A toy robot's left upper arm is split lengthwise at x 0, and this half faces the body. The datum is the shoulder's centre, x outward, y back, z up, the arm hanging. A 6.6 mm post along y carries the arm between cheeks at y 6.15 and −7.65, where a 7 x 2 mm O-ring, squeezed to 1.6 mm against the front one, holds the pose; the shoulder's slot ends inward at x −4.63 and at y ±6.4, and a peg's key begins at x −7.8. At z −32 a 6.6 mm pin along x carries the forearm, whose knuckle, 7 mm in radius, spans x −4.65 to −10.5. A forearm pocket, 3.3 mm deep from x 0 and 9.3 mm in radius, must limit the elbow to 80°; with the arm straight, its front end runs 1.13 mm ahead of a radius 28° forward of down. The outer half has a 3.6 mm spigot and a pilot for a 2 mm screw at y 1.5, z −20.4. Each half takes 45 N of pull; 100,000 a year.

Two pivots at right angles decide the shape. I mould the half in ABS and draw it along x: the elbow's bore then lies along the draw, and the shoulder's bore is halved by the parting, so neither needs a slide.

The drum is 6.8 mm in radius, which keeps it 1 mm off the peg's key, and 12.2 mm wide, which leaves 1.6 mm between the cheeks for the O-ring. The stem reaches 4.6 mm inward and meets the slot's end when the arm hangs. Its walls are 2.4 mm, thicker than the 1.5 mm elsewhere. A rib 4.4 mm wide ties the screw's boss to the stem; the full 45 N would put 1.8 MPa on its 25 mm². A solid block, 8.8 mm wide and 5.8 mm high, would leave a lump about 5 mm thick beside the screw's well, over three times the wall, which would sink and cool slowly. The boss passes less than 0.4 mm under the biceps' top wall, too little for a core between them, so a spot just over 3 mm thick stays there; any sink falls on the biceps' top, under the shoulder.

The elbow's eye is 7 mm in radius with a 6.9 mm bore in a 1.5 mm plate. Beside the bore 10.7 mm² remain, so 45 N makes 4.2 MPa. A lug 2.2 mm wide reaches 8.7 mm from the elbow's axis into the forearm's pocket and gives the stops. The biceps is scooped out around the knuckle, and a 6.6 mm boss sinks the screw's head.

The model, in build123d:

```python
"""Left upper arm inner."""

import math
from collections import namedtuple
from functools import cache
from build123d import *

WALL = 1.5
BOSS_WALL = 1.2
DRAFT, END_DRAFT, PIN_DRAFT = 0.8, 1.5, 0.6
SMOOTH = 99  # as an ease: the blend takes the whole of both sides
SIDE, FRONT = Plane.YZ, Plane.XZ  # the arm parts on the first; the shoulder's post stands square to the second
Screw = namedtuple("Screw", "d length head head_high pilot spigot boss well")
SMALL = Screw(2, 6, 3.8, 1.6, 1.65, 3.6, 4.3, 4.2)
SPIGOT, SEAT = 0.8, 2.1  # a boss enters the other half so far; a screw's head bears so far from the parting
UPPER_ARM = 32
CUT = Mode.SUBTRACT
LIMB_EASES = [1.2, 1.2, 1.2, 1.2]
DRUM_R, HUB_R, DRUM_HALF, PIVOT_D = 11.3, 6.8, 6.1, SMALL.well + 2 * BOSS_WALL
STEM_WIDE, STEM_WALL = (6.3, 4.6), 2.4
STEM = [(z, 0, -5.7, 5.7, STEM_WIDE, (1.8, 1.8, 0.15), (1.8, 1.8, 0.15), 0) for z in (-20.5, -2)]
BICEP = [
    (-27, 0, -4.9, 13, (11, 8.6), (3, 3, 0.4), (2, 2, 0.4), -2.5),
    (-21, 0.6, -10.7, 13.2, (12, 10), (3.5, 4, 1), (2.5, 2.5, 0.5), 0),
    (-17.8, SMOOTH, -9, 11.4, (10.5, 9.5), (3, 4, 1), (3, 3, 0.5), 0),
    (-15.2, 0, -6.4, 7.4, (7.5, 6), (2, 2, 0.3), (2, 2, 0.3), 0),
]
BICEP_SCREW = (1.5, -20.4)
ELBOW_R = 7
EYE_HALF = 4.6
ELBOW_LUG, ELBOW_LUG_AHEAD = (1.1, 8.7, 3), 28  # half width, reach, height a side


def lean(degrees):
    return math.tan(math.radians(degrees))


def spans(corners, eases):
    """Splits a run of corners into straights and blends. A span lists its poles as (corner, part of the way to the next)."""
    cuts = []
    for length, a, b in zip(corners, eases, eases[1:]):
        start, end = min(a / length, 0.4), min(b / length, 0.4)
        if SMOOTH in (a, b):
            start, end = (0.5, 0.5) if a == b else (1 - end, end) if a == SMOOTH else (start, 1 - start)
        cuts.append((start, 1 - end))
    found = []
    for k, (start, end) in enumerate(cuts):
        following = (k + 1) % len(cuts)
        if SMOOTH not in eases[k:k + 2]:
            found.append([(k, start), (k, end)])
        if eases[k + 1]:
            found.append([(k, end), (k, 1), (following, cuts[following][0])])
    return found


def poles(points, eases, closed):
    """The poles of each span of a polygon with eased corners."""
    points, eases = (points + points[:1], [*eases, eases[0]]) if closed else (points, [0, *eases, 0])
    lengths = [(b - a).length for a, b in zip(points, points[1:])]
    return [[points[k] + (points[k + 1] - points[k]) * t for k, t in span] for span in spans(lengths, eases)]


def curve(points):
    return Edge.make_line(*points) if len(points) == 2 else Edge.make_bezier(*points)


def patch(grid):
    if len(grid) == len(grid[0]) == 2:
        (a, b), (d, c) = grid
        if abs((b - a).cross(d - a).normalized().dot(c - a)) < 1e-8:
            return Face(Wire.make_polygon([a, b, c, d]))
    return Face.make_bezier_surface(grid)


def sculpt(net, across, closed=False):
    """A solid over a net of sections, each (ease, corners). across: the ease of each corner. An open net is a half, flat on its parting."""
    rows = [poles(points, across, closed) for _, points in net]
    steps = [sum((q - p).length for p, q in zip(a[1], b[1])) / len(a[1]) for a, b in zip(net, net[1:])]
    grids = [[[[p + (q - p) * t for p, q in zip(rows[k][j], rows[k + 1][j])] for k, t in band] for j in range(len(rows[0]))]
             for band in spans(steps, [0, *(ease for ease, _ in net[1:-1]), 0])]
    faces = [patch(grid) for band in grids for grid in band]
    ends = [[] if closed else [Edge.make_line(row[0][0], row[-1][-1])] for row in (rows[0], rows[-1])]
    faces += [Face(Wire([*map(curve, row), *end])) for row, end in zip((rows[0], rows[-1]), ends)]
    if not closed:
        faces.append(Face(Wire([curve([line[k] for line in band[k]]) for k in (0, -1) for band in grids] + ends[0] + ends[1])))
    return Solid(Shell(faces))


def swollen(net, by, closed=False, past=1.0):
    """The net with all its faces moved outward. A half then runs on past its parting, so that it cuts cleanly."""
    rows = [points for _, points in net]
    count, middle = len(rows[0]), [sum(row, Vector()) / len(row) for row in rows]
    area = lambda k: sum(((a - middle[k]).cross(b - middle[k]) for a, b in zip(rows[k], rows[k][1:] + rows[k][:1])), Vector()).normalized()
    turn = math.copysign(1, area(0).dot(middle[-1] - middle[0]))
    moved = []
    for k, row in enumerate(rows):
        moved.append([])
        for j, p in enumerate(row):
            normals = [(((row[(j + dj) % count] - p).cross(rows[k + dk][j] - p) * (dj * dk * turn)).normalized())
                       for dj in (1, -1) for dk in (1, -1) if 0 <= k + dk < len(rows) and (closed or 0 <= j + dj < count)]
            cap = area(k) * (turn if k else -turn) if k in (0, len(rows) - 1) else Vector()
            shift = cap * by
            for _ in range(12):
                miss = sum((n * (by - n.dot(shift)) for n in normals), Vector()) / len(normals)
                shift += miss - cap * miss.dot(cap)
            moved[-1].append(p + shift)
    if not closed:
        up = (rows[0][-1] - rows[0][0]).cross(rows[-1][0] - rows[0][0]).normalized()
        up *= math.copysign(1, up.dot(rows[0][1] - rows[0][0]))
        for old, new in zip(rows, moved):
            for rim, beside in ((0, 1), (-1, -2)):
                way = old[rim] - old[beside]
                new[rim] = new[beside] - way * (((new[beside] - old[rim]).dot(up) + past) / way.dot(up))
    return [(ease, row) for (ease, _), row in zip(net, moved)]


def room(net, across, wall=WALL, closed=False, blend=0):
    """The hollow of a sculpted shell. blend: the ease of its corners."""
    inner = lambda ease: ease if ease in (0, SMOOTH) else blend
    return sculpt([(inner(ease), row) for ease, row in swollen(net, -wall, closed)], [inner(ease) for ease in across], closed)


def drafted(net, pull):
    """Tilts the two end sections of an upright half, which gives its top and bottom their draft."""
    tilt = lambda row, way: (row[0], [p + Vector(0, 0, way * lean(END_DRAFT) * abs(p.dot(pull))) for p in row[1]])
    return [tilt(net[0], 1), *net[1:-1], tilt(net[-1], -1)]


def grown(outline, by):
    """A polygon with each side moved outward."""
    points = [Vector(*p[:2]) for p in outline]
    turn = math.copysign(1, sum(a.cross(b).Z for a, b in zip(points, points[1:] + points[:1])))
    normals = [(b - a).normalized().cross(Vector(0, 0, turn)) for a, b in zip(points, points[1:] + points[:1])]
    moved = [p + (a + b) * (by / (1 + a.dot(b))) for p, a, b in zip(points, normals[-1:] + normals, normals)]
    return [(p.X, p.Y, *old[2:]) for p, old in zip(moved, outline)]


def stack(plane, outline, levels, ease=0):
    """An outline, its corners (u, v) or (u, v, ease), lofted through levels (height, inset) or (height, inset, ease)."""
    net = [((*level, 0)[2], [plane.from_local_coords((*p[:2], level[0])) for p in grown(outline, -level[1])]) for level in levels]
    return sculpt(net, [(*p, ease)[2] for p in outline], closed=True)


def pad(plane, outline, start, end, draft=DRAFT, ease=0):
    """An outline extruded with draft. It narrows toward its end, or widens if the draft is negative."""
    return stack(plane, outline, [(start, 0), (end, abs(end - start) * lean(draft))], ease)


def oblong(u0, u1, v0, v1):
    return [(u0, v0), (u1, v0), (u1, v1), (u0, v1)]


def stroke(path, width):
    """The outline of a rib or groove along a path."""
    points = [Vector(*p) for p in path]
    normals = [(b - a).normalized().cross(Vector(0, 0, 1)) for a, b in zip(points, points[1:])]
    sides = [(a + b) * (width / 2 / (1 + a.dot(b))) for a, b in zip(normals[:1] + normals, normals + normals[-1:])]
    return [(p.X, p.Y) for p in [p + s for p, s in zip(points, sides)] + [p - s for p, s in zip(points, sides)][::-1]]


def turned(plane, at, profile, side=1):
    """A profile of corners (radius, height) or (radius, height, ease), revolved about the plane's normal through at."""
    points = [plane.from_local_coords((at[0], at[1] + p[0], side * p[1])) for p in profile]
    section = Face(Wire([curve(span) for span in poles(points, [(*p, 0)[2] for p in profile], True)]))
    return Solid.revolve(section, 360, Axis(plane.from_local_coords((*at, 0)), plane.z_dir))


def post(plane, at, d, start, end, draft=-DRAFT):
    """A round boss or core pin, of diameter d at its start. It widens toward its end, or narrows if the draft is positive."""
    return turned(plane, at, [(0, start), (d / 2, start), (d / 2 - abs(end - start) * lean(draft), end), (0, end)])


def polar(radius, degrees, at=(0, 0)):
    return at[0] + radius * math.cos(math.radians(degrees)), at[1] + radius * math.sin(math.radians(degrees))


def swung(point, degrees, at=(0, 0)):
    u, v = point[0] - at[0], point[1] - at[1]
    return polar(math.hypot(u, v), math.degrees(math.atan2(v, u)) + degrees, at)


def saddle(origin, way, d, length):
    """A bore that lies in a parting."""
    return Solid.make_cylinder(d / 2, length, Plane(origin, z_dir=way))


def well_boss(plane, at, side, screw, start=-2):
    return post(plane, at, screw.well + 2 * BOSS_WALL, start * side, 30 * side)


def well(plane, at, side, screw):
    """The hole that a screw's head sinks into, with the socket for the other half's spigot."""
    r, s, w = screw.d / 2 + 0.15, screw.spigot / 2 + 0.08, screw.well / 2
    return turned(plane, at, [(0, -1), (s, -1), (s, SPIGOT + 0.1), (r, SPIGOT + 0.1), (r, SEAT), (w, SEAT), (w + 0.45, 32), (0, 32)], side)


def pilot_boss(plane, at, side, screw, start=-2):
    return post(plane, at, screw.boss, start * side, 30 * side)


def spigot(plane, at, side, screw, base=0):
    r = screw.spigot / 2
    return turned(plane, at, [(0, base + 0.5), (r, base + 0.5), (r, 0.2 - SPIGOT), (r - 0.2, -SPIGOT), (0, -SPIGOT)], side)


def pilot(plane, at, side, screw, depth, start=0):
    """The pilot hole of a tapping screw, cored on down to the wall."""
    return post(plane, at, screw.pilot, side * (start - 1), side * depth, PIN_DRAFT)


def limb_net(rows, side):
    """Sections of a limb's outer (1) or inner (-1) half, with chamfered corners front and back."""
    net = []
    for z, ease, front, back, widths, nose, tail, rake in rows:
        wide = widths[side < 0]
        corners = [(0, front), (wide - nose[0], front + nose[2]), (wide, front + nose[1]), (wide, back - tail[1]), (wide - tail[0], back - tail[2]), (0, back)]
        net.append((ease, [Vector(side * x, y, z + rake * (y - front) / (back - front)) for x, y in corners]))
    return drafted(net, SIDE.z_dir)


def barrel_line(at, start, end):
    """The score along the front of the elbow's knuckles."""
    return pad(SIDE, stroke([polar(r, 168, at) for r in (ELBOW_R - 0.45, ELBOW_R + 1)], 0.5), start, end, -0.6)


def elbow_lug(bent, at=(0, 0), play=0):
    """The lug on the upper arm's eye, as the forearm sees it. The ends of its pocket stop the elbow."""
    half, reach = ELBOW_LUG[0] + play, ELBOW_LUG[1] + 20 * play
    return [swung((at[0] + u, at[1] + v), bent - ELBOW_LUG_AHEAD, at) for u, v in ((-half, 1 - ELBOW_R), (-half, -reach), (half, -reach), (half, 1 - ELBOW_R))]


def upper_arm_half(side):
    """Drum, stem, biceps and the elbow's eye."""
    inner, elbow = side < 0, (0, -UPPER_ARM)
    stem, bicep, r = limb_net(STEM, side), limb_net(BICEP, side), HUB_R if side < 0 else DRUM_R
    drum = lambda by: post(FRONT, (0, 0), 2 * (r - by), -8, 8, 0) & pad(SIDE, grown(oblong(-DRUM_HALF, DRUM_HALF, -13, HUB_R + 0.1), -by), -side * bool(by), side * 12)
    web = [(-3.9, elbow[1] + 2), (5.6, elbow[1] + 2), (5.6, elbow[1] + 9), (-3.9, elbow[1] + 9)]
    with BuildPart() as hollow:
        add([drum(WALL), room(stem, LIMB_EASES, STEM_WALL), room(bicep, LIMB_EASES)])
        add(post(SIDE, elbow, 2 * ELBOW_R + 3.6, side * (EYE_HALF - WALL), side * 14, -8), mode=CUT)
        add([post(SIDE, elbow, 2 * (ELBOW_R - WALL), -side, side * (EYE_HALF - WALL), DRAFT), pad(SIDE, grown(web, -WALL), -side, side * (EYE_HALF - WALL))])
        add((well_boss if inner else pilot_boss)(SIDE, BICEP_SCREW, side, SMALL), mode=CUT)
        if inner:  # a rib ties the boss to the stem, no wider than it must be, or it would sink
            add(pad(SIDE, oblong(BICEP_SCREW[0] - 2.2, BICEP_SCREW[0] + 2.2, BICEP_SCREW[1], BICEP[-1][0] - 1), 2, -14, -0.6), mode=CUT)
    with BuildPart() as arm:
        add([drum(0), sculpt(stem, LIMB_EASES), sculpt(bicep, LIMB_EASES)])
        add(turned(SIDE, elbow, [(0, EYE_HALF), (ELBOW_R + 0.4, EYE_HALF), (ELBOW_R + 0.6, 9), (ELBOW_R + 2.6, 13), (0, 13)], side), mode=CUT)
        add([turned(SIDE, elbow, [(0, 0), (ELBOW_R, 0), (ELBOW_R - 0.08, EYE_HALF - 0.3), (ELBOW_R - 0.35, EYE_HALF), (0, EYE_HALF)], side),
             pad(SIDE, web, 0, side * EYE_HALF)])
        add(pad(SIDE, elbow_lug(0, elbow), 0, side * ELBOW_LUG[2]))
        add(hollow.part, mode=CUT)
        add([saddle((0, -8, 0), (0, 1, 0), PIVOT_D + 0.3, 16), post(SIDE, elbow, PIVOT_D + 0.3, side * 2, side * 6, 0), barrel_line(elbow, -side, side * 5)],
            mode=CUT)
        if inner:
            add(well(SIDE, BICEP_SCREW, side, SMALL), mode=CUT)
        else:
            add(spigot(SIDE, BICEP_SCREW, side, SMALL))
            add(pilot(SIDE, BICEP_SCREW, side, SMALL, 7), mode=CUT)
    return arm.part


@cache
def make_left_upper_arm_inner():
    return upper_arm_half(-1)


result = make_left_upper_arm_inner()
```
